This cross member borders the load bay of a pallet carrier and carries one rail of the satellite vehicle parked there. All positions run from its middle (x), its outer face (y, positive into the bay) and its underside (z).

- Side beams: inner faces at x ±485, 160 high
- Satellite rail on top, z 160: wheels run at y 15 to 55, up to 4.4 kN on one wheel; rail screws M5 at y 90, x ±140 and ±420
- Conveyor plate on the outer face: M10 bolts at z 75, x -420, -150, 100, 440
- Flange bearing on the inner face for a 30 mm shaft at x 320, z 75: M14 bolts 58.5 to each side
- Chain tensioner: M16 bolt at x 218, sliding from z 74 to 117
- Cables at x -250, z 75, in a ring for a 56 mm hole
- Buffer pad below, 70 wide at x -50: a share of 43 kN along y
- 120 a year

Rail above, conveyor outside, bearing inside: the part needs a flat top and a web open from both sides. A channel folded from 8 mm S235 gives that, 160 high to match the side beams and 970 long to fit between them.

Its 110 mm flanges point into the bay, under the wheels. A wheel stands 27 mm inside the web's inner face, so 4.4 kN makes 119 N m. Spread over some 80 mm of flange, that is about 140 MPa, before counting the help of the rail on top. The same width reaches the rail's screws at y 90, which are tapped into the flange, and gives the buffer's pad a long weld below.

The web takes a 45 mm hole for the shaft, clearance holes for the M10 and M14 bolts, and a 17.5 mm wide slot for the tensioner. The blank is laser-cut, then folded, and drilled in a jig.

The part in FreeCAD (millimetres):

```python
"""Near bay channel. Carries a satellite rail and a chain cheek."""

import FreeCAD as App
import Part
from FreeCAD import Vector

RAIL_TOP = 260  # running face of the aisle rails
BEAM_H = 160
FRAME_BOTTOM = RAIL_TOP + 20
BEAM_IN = 485  # inner faces of the side beams
CHANNEL_T, CHANNEL_R = 8, 10
BAY_WEB, BAY_FLANGE = 530, 110  # bay channels, from the bay's middle
RUN_X = -250
CABLE_Z = 355
CABLE_HOLE = 56
BAY_RAIL_SCREWS, BAY_RAIL_SCREW_Y = (-420, -140, 140, 420), 440
CHEEK_BOLTS = (-420, -150, 100, 440)
CROSS_X = 320
CROSS_Z = 355
CROSS_HOLE = 45
TENSIONER_X, TENSIONER_SLOT = 218, (354, 397)  # takes up two pitches, after which a pair of links comes out
UCFL206 = dict(bolts=117)
CLEAR = {10: 11, 14: 15.5, 16: 17.5}
SIDES = (-1, 1)


def drill(d, depth, way, *places):
    """Cylinders that run from the given places into the sheet."""
    return [Part.makeCylinder(d / 2, depth, Vector(*p), way) for p in places]


def folded_channel(length, height, flange, t, r):
    """Bent sheet channel along x, open towards +y, with inside radius r."""
    x = -length / 2
    points = [
        Vector(x, flange, height),
        Vector(x, 0, height),
        Vector(x, 0, 0),
        Vector(x, flange, 0),
        Vector(x, flange, t),
        Vector(x, t, t),
        Vector(x, t, height - t),
        Vector(x, flange, height - t),
    ]
    section = Part.Face(Part.makePolygon(points + points[:1]))
    shape = section.extrude(Vector(length, 0, 0))
    for y, radius in ((0, r + t), (t, r)):
        bends = [e for e in shape.Edges if e.BoundBox.XLength > length - 1 and abs(e.CenterOfMass.y - y) < 0.01]
        shape = shape.makeFillet(radius, bends)
    return shape


def tensioner_slot(base):
    r = CLEAR[16] / 2
    x, y = TENSIONER_X, -CHANNEL_T
    low, high = [z - base for z in TENSIONER_SLOT]
    a, b = Vector(x - r, y, low), Vector(x + r, y, low)
    c, d = Vector(x + r, y, high), Vector(x - r, y, high)
    wire = Part.Wire([
        Part.Arc(a, Vector(x, y, low - r), b).toShape(),
        Part.LineSegment(b, c).toShape(),
        Part.Arc(c, Vector(x, y, high + r), d).toShape(),
        Part.LineSegment(d, a).toShape(),
    ])
    return Part.Face(wire).extrude(Vector(0, 2 * CHANNEL_T, 0))


channel = folded_channel(2 * BEAM_IN, BEAM_H, BAY_FLANGE, CHANNEL_T, CHANNEL_R)
shaft_z = CROSS_Z - FRAME_BOTTOM
inward, down = Vector(0, 1, 0), Vector(0, 0, -1)

holes = drill(CROSS_HOLE, CHANNEL_T, inward, (CROSS_X, 0, shaft_z))
holes += drill(CLEAR[14], CHANNEL_T, inward, *[(CROSS_X + s * UCFL206["bolts"] / 2, 0, shaft_z) for s in SIDES])
holes += drill(CLEAR[10], CHANNEL_T, inward, *[(x, 0, shaft_z) for x in CHEEK_BOLTS])
holes += drill(CABLE_HOLE, CHANNEL_T, inward, (RUN_X, 0, CABLE_Z - FRAME_BOTTOM))
holes.append(tensioner_slot(FRAME_BOTTOM))
holes += drill(5, CHANNEL_T, down, *[(x, BAY_WEB - BAY_RAIL_SCREW_Y, BEAM_H) for x in BAY_RAIL_SCREWS])

result = channel.cut(holes).removeSplitter()
Part.show(result)
```
